The radio antenna of a drone must lie crosswise at the tail, clear of the frame. Datum: the craft's centre, x toward the tail, z = 0 on the support's upper face.

- Support: a bow 2 mm thick with M2 clearance holes at (120, ±10). Two M3 steel screws hold it on aluminium posts at (130.9, ±29.1), their heads on its upper face.
- Antenna: a flexible, soft-sleeved rod 64 mm long and 3.4 mm thick, with its thin lead leaving at mid-length. Its axis belongs at x = 138.5, z = 4, along y.
- The rod must go in by hand, with its lead attached, and stay put in flight.
- Keep material away from the middle, where the lead leaves, and from the rod's outer ends.
- No metal near the rod.
- It weighs 1 g; knocks in handling are the real load.
- 400 pieces a year.

Handling decides this part: it sticks out at the tail and will be bumped. PA12 gives a little instead of snapping and contains no metal. Printing in powder makes the crosswise eyes without supports, and needs no tool for 400 a year.

Two prongs reach 31 mm beyond the M2 screws to the antenna's axis. Each ends in an eye 8 mm across and 5.4 mm long, with a 3.2 mm bore that grips the soft sleeve, being 0.2 mm tighter than the rod is thick. A 3.4 mm bore would be no tighter than the rod, and a hole printed in powder strays by 0.2 mm or so, so the grip wouldn't be sure. Printed at 3.2 mm it could still come out at 3.4 mm: the bores are printed at 2.9 mm and drilled to 3.2 mm before the rod goes in. The program draws them as drilled; for the printer's file, FORK_BORE is set to 2.9. The eyes stand at y = ±14.3, so 23 mm between them stay free for the lead, and about 15 mm of the rod project at each end.

The part misses the place asked for: the antenna's axis lies at x = 151, 12.5 mm outside x = 138.5. There, close to its tips, the rod's axis would pass 7.6 mm from the axes of the support's M3 steel screws, where the metal can detune the antenna and cost range. At x = 151 it passes 20 mm from them, about a sixth of the wavelength at 2.4 GHz. The place asked for can't be kept clear of metal beside these screws and posts, so it must change to 151 too. The longer prongs are bent harder by a knock: 20 N on one eye, 20 mm out from the slot's end, puts 400 N mm on the 3.3 x 6 mm left beside the slot, or about 20 MPa, under half of what printed PA12 bears.

The body is 6 mm high. Round bosses rise to 7 mm about the M2 holes and give the screw heads a flat seat. A web joins the prongs at the support, so that they don't spread when the rod's ends are bent and pushed through from the middle, one after the other. Each prong has a narrow slot, 8 x 1.6 mm.

The model, in build123d, with the bores as drilled and the eyes at x = 151:

```python
"""Antenna fork. Two eyes for the receiver's T antenna."""

from build123d import *

M2_CLEAR = 2.2
LINK_HOLE_X, LINK_HOLE_Y = 120, 10
HOLDER_H = 8
FORK_EYE_X, FORK_EYE_Y, FORK_EYE_R, FORK_BORE = 151, 14.3, 4, 3.2  # x is 20 mm clear of the M3 steel screws; the bore as drilled, 2.9 in the printer's file
UP = (Align.CENTER, Align.CENTER, Align.MIN)


def outline(corners):
    """A face through corners (x, y) or (x, y, radius)."""
    with BuildSketch() as face:
        with BuildLine():
            FilletPolyline(*[c[:2] for c in corners], radius=[c[2] if len(c) > 2 else 0 for c in corners], close=True)
        make_face()
    return face.sketch if face.sketch.faces()[0].normal_at().Z > 0 else Sketch([-face.sketch.faces()[0]])


def both_sides(corners):
    """The corners and their mirror image about the x axis."""
    return [*corners, *[(x, -y, *r) for x, y, *r in reversed(corners) if y]]


with BuildPart() as fork:
    with BuildSketch():
        add(outline(both_sides([(119.5, 7), (121, 13), (131, 16.5, 6), (FORK_EYE_X, 17), (FORK_EYE_X, 12), (131, 11.5, 6), (124.5, 5, 6)])))
        for side in (1, -1):
            with Locations((128.5, 13 * side)):
                SlotOverall(8, 1.6, rotation=20 * side, mode=Mode.SUBTRACT)
    extrude(amount=HOLDER_H - 2)
    with Locations(*both_sides([(LINK_HOLE_X, LINK_HOLE_Y)])):
        Cylinder(3.8, HOLDER_H - 1, align=UP)
        Cylinder(M2_CLEAR / 2, HOLDER_H, align=UP, mode=Mode.SUBTRACT)
    with Locations(*[(FORK_EYE_X, side * FORK_EYE_Y, FORK_EYE_R) for side in (1, -1)]):
        Cylinder(FORK_EYE_R, 5.4, rotation=(90, 0, 0))
        Cylinder(FORK_BORE / 2, 8, rotation=(90, 0, 0), mode=Mode.SUBTRACT)

result = fork.part
```
